The lower skin of a cleaning robot hides its running gear and must leave its sensors and tools free. From the floor under the drive axle's middle, the chassis top is 144 up, with holes for 4.2 mm screws at ±183 across and 130 aft, and at ±185 and ±110 across and 287 forward. The wheels, 136 in diameter, reach 233 sideways, and front casters touch the floor 328 forward. Side brushes turn at ±178 across and 356 forward; their hubs, 56 wide, are 36 high at the rim and rise inward to 46. A frame, 194 to each side, rises from the chassis to a tray 210 up; on the right the brush drive lifts to 175 up, out to 208, and its belt pulley to 154 up, out to 224. A lidar hangs 295 forward, from 206 down to 173, and needs a wide view. A nose camera looks out 382 forward and 144 up, tilted 27 degrees from vertical. Brushes are serviced from the left, between 81 and 290 forward and up to 119 high. A rear tool lifts 30 behind the axle, and its hose, 34 thick, rises from it 186 aft. A battery, 75 to each side and from 146 up, slides out aft. The nose carries a soft bumper and a contact strip with leads 60 up. The machine climbs 8 degree ramps on wet floors; 4,000 a year.

One moulding in PC-ABS, which is tough against knocks, replaces several panels and their seams, and the volume pays for the large tool. It is drawn upward, so the skirt leans in 1.5 mm over its 86 mm height, about one degree. The wall is 3.4 mm, and thickens to about 4.2 mm at the top of the sloping nose.

- **Skirt.** It ends 38 mm above the floor. The nose is 96 mm ahead of the casters, where a ramp rises 13.5 mm. At 38 mm all round, the skirt's inner edge would clear the side brushes' spinning hubs by only 0.7 mm, which moulding tolerance and play in the shafts can use up. So the edge rises to 41 mm over each hub, for 50 mm along the skirt, which leaves 3.4 mm. There it is level with the bumper's underside, so the bumper keeps its whole seat.
- **Lidar.** The top lies flat at 165 mm, 8 mm under the sensor. Behind it the neck narrows to a V, which leaves a view of about 250 degrees.
- **Openings.** The sides are cut away from the wheels back, so the tool can rise. A notch through the tail, 155 mm wide at its narrowest, lets the tool's hose up and the battery out. A doorway on the left reaches the brushes. The camera has a sunk seat for its window, and a 13 mm hole passes the strip's leads.
- **Fixing.** Six bosses reach down to the chassis, so no screw shows outside.

Its strength in a hard collision is to be tested.

The part in CadQuery (millimetres):

```python
"""Base cover."""

import math
import cadquery as cq

SIDES = (-1, 1)
# half, rear, rear_bow, rear_corner, front, front_bow, front_corner
SKIRT = (242, -198, 1000, 112, 424, 700, 140)
FLAT = (231, -193, 989, 101, 342, 689, 129)
SKIRT_FRONT, FLAT_FRONT = SKIRT[4], FLAT[4]
SKIRT_Z, CREASE_Z, FLAT_Z, NECK_Z = 38, 124, 165, 209
NECK = ((158, -180, 22), (158, -132, 15), (202, -92, 15), (225, -45, 20), (225, 118, 12), (200, 146, 20), (28, 258, 15))
NECK_CUT = ((-260, 171), (20, 171), (70, 220), (-260, 220))
ARCH = ((58, 0), (55, 100, 45), (-215, 141), (-215, 0))
TOOL_NOTCH = ((86, 110), (76, 180))
DOOR_Y, DOOR_TOP = (81, 290), 119
BASE_WALL = 3.4
BUMPER_Z = (41, 79)
EDGE_LEAD_Z = sum(BUMPER_Z) / 2
NOSE_WINDOW = (82, 22, 10.9)
CHASSIS_Z = 139
FLOOR_Z = 144
BRUSH_X = 178
BRUSH_Y = 356
HUB_RELIEF = (58, 80, 43)  # over each brush hub: its length along the skirt, its width across, and its turn
BASE_SCREWS = [(s * x, y) for s in SIDES for x, y in ((183, -130), (185, 287), (110, 287))]

# on the sloping nose, facing into the cover
NOSE = cq.Plane(
    origin=(0, (SKIRT_FRONT - 1.5 + FLAT_FRONT) / 2, (CREASE_Z + FLAT_Z) / 2),
    xDir=(-1, 0, 0),
    normal=(0, CREASE_Z - FLAT_Z, FLAT_FRONT - SKIRT_FRONT + 1.5),
)


def shape(workplane, *corners):
    """A closed outline through (u, v) or (u, v, radius)."""
    points, runs = [cq.Vector(c[0], c[1]) for c in corners], []
    for k, corner in enumerate(corners):
        p, r = points[k], corner[2] if len(corner) > 2 else 0
        run = [p]
        if r:
            a = (points[k - 1] - p).normalized()
            b = (points[(k + 1) % len(points)] - p).normalized()
            half = a.getAngle(b) / 2
            run = [
                p + a * (r / math.tan(half)),
                p + (a + b).normalized() * (r / math.sin(half) - r),
                p + b * (r / math.tan(half)),
            ]
        runs.append([(v.x, v.y) for v in run])
    outline = workplane.moveTo(*runs[0][-1])
    for run in runs[1:] + runs[:1]:
        outline = outline.lineTo(*run[0])
        if len(run) == 3:
            outline = outline.threePointArc(run[1], run[2])
    return outline.close()


def both(*corners):
    """The corners of an outline that is symmetric about v, from its right half."""
    return (*corners, *((-c[0], *c[1:]) for c in corners[::-1]))


def window(grow):
    w, h, r = NOSE_WINDOW
    return cq.Sketch().rect(w + 2 * grow, h + 2 * grow).vertices().fillet(r + grow)


def plan(p, inset, z):
    """The outline p at height z, drawn in by inset."""
    half, rear, rear_bow, rear_corner, front, front_bow, front_corner = p
    ends = []
    for way, tip, bow, r in ((-1, rear, rear_bow, rear_corner), (1, front, front_bow, front_corner)):
        aside = half - r
        turn = math.acos(aside / (bow - r))
        centre_y = tip - way * bow + way * (bow - r) * math.sin(turn)
        corner = [
            (aside + (r - inset) * math.cos(a), centre_y + way * (r - inset) * math.sin(a))
            for a in (turn, turn / 2, 0)
        ]
        ends.append((corner, (0, tip - way * inset)))
    (rear, tail), (front, nose) = ends
    rear_left, front_left = ([(-x, y) for x, y in corner] for corner in (rear, front))
    return (
        cq.Workplane("XY", origin=(0, 0, z))
        .moveTo(*rear_left[0])
        .threePointArc(tail, rear[0])
        .threePointArc(rear[1], rear[2])
        .lineTo(*front[2])
        .threePointArc(front[1], front[0])
        .threePointArc(nose, front_left[0])
        .threePointArc(front_left[1], front_left[2])
        .lineTo(*rear_left[2])
        .threePointArc(rear_left[1], rear_left[0])
        .close()
        .val()
    )


def mix(a, b, t):
    return [u + (v - u) * t for u, v in zip(a, b)]


def blend(a, corner, b):
    return [a, mix(mix(a, b, 0.5), corner, 0.5), b]


def base_body(inset=0):
    """Skirt, shoulder and sloping nose with a blend at each crease, and the V-shaped neck behind the lidar."""
    foot, crease = (SKIRT_Z - inset, inset, *SKIRT), (CREASE_Z - inset * 0.6, inset + 1.5, *SKIRT)
    brow, flat = ((FLAT_Z - inset, by, *FLAT) for by in (inset * 0.8, 20))
    low = blend(mix(crease, foot, 0.05), crease, mix(crease, brow, 0.07))
    high = blend(mix(brow, crease, 0.1), brow, mix(brow, flat, 0.25))
    high[1][0] -= 0.2

    bands = []
    for rows in ([foot, low[0]], low, [low[2], high[0]], high):
        band = cq.Solid.makeLoft([plan(p, by, z) for z, by, *p in rows])
        bands.append(sorted(band.Faces(), key=lambda face: face.Center().z))
    skin = [bands[0][0], bands[-1][-1]] + [face for band in bands for face in band[1:-1]]
    body = cq.Workplane(obj=cq.Solid.makeSolid(cq.Shell.makeShell(skin)))

    neck = shape(cq.Workplane("XY", origin=(0, 0, FLAT_Z - 10)), *both(*NECK))
    if inset:
        neck = neck.offset2D(-inset, "intersection")
    return body.union(neck.extrude(NECK_Z + inset - FLAT_Z + 10, taper=1.5))


# The shell, left thicker around the nose window
inside = base_body(BASE_WALL).cut(cq.Workplane(NOSE).placeSketch(window(15)).extrude(6, taper=50))
cover = base_body().cut(inside)

# Nose window
cover = cover.cut(cq.Workplane(NOSE).workplane(offset=-1).placeSketch(window(11)).extrude(4, taper=58))
cover = cover.cut(
    cq.Workplane("XY", origin=(0, NOSE.origin.y - 2, 130)).placeSketch(window(-3)).extrude(30, taper=2)
)

cover = cover.cut(cq.Workplane("YZ").polyline(NECK_CUT).close().extrude(300, both=True))

# Wheel arches with the raised tail, the notch over the tool, and the side doorway
cover = cover.cut(shape(cq.Workplane("YZ"), *ARCH).extrude(300, both=True))
cover = cover.cut(cq.Workplane("XZ", origin=(0, -150, 0)).polyline(both(*TOOL_NOTCH)).close().extrude(110))
cover = cover.cut(
    shape(
        cq.Workplane("YZ", origin=(-300, 0, 0)),
        (DOOR_Y[0] - 1, 20),
        (DOOR_Y[1] + 1, 20),
        (DOOR_Y[1], DOOR_TOP, 8),
        (DOOR_Y[0], DOOR_TOP, 8),
    ).extrude(64)
)

# up to the bumper, with sloping ends
for s in SIDES:
    cover = cover.cut(
        cq.Workplane("XY", origin=(s * BRUSH_X, BRUSH_Y, SKIRT_Z - 1))
        .transformed(rotate=(0, 0, -s * HUB_RELIEF[2]))
        .rect(*HUB_RELIEF[:2])
        .extrude(BUMPER_Z[0] - SKIRT_Z + 1, taper=45)
    )

# Screw bosses, narrowing toward the floor, and their holes
boss_height = CHASSIS_Z + 24 - FLOOR_Z
boss = cq.Solid.makeCone(4.5 - boss_height * math.tan(math.radians(1)), 4.5, boss_height)
cover = cover.union(
    cq.Workplane("XY", origin=(0, 0, FLOOR_Z)).pushPoints(BASE_SCREWS).eachpoint(lambda loc: boss.moved(loc))
)
cover = cover.cut(
    cq.Workplane("XY", origin=(0, 0, CHASSIS_Z + 3)).pushPoints(BASE_SCREWS).circle(3.5 / 2).extrude(19, taper=0.5)
)

# for the safety edge's leads
cover = cover.cut(cq.Workplane("XZ", origin=(0, 430, EDGE_LEAD_Z)).circle(13 / 2).extrude(15))

result = cover
```
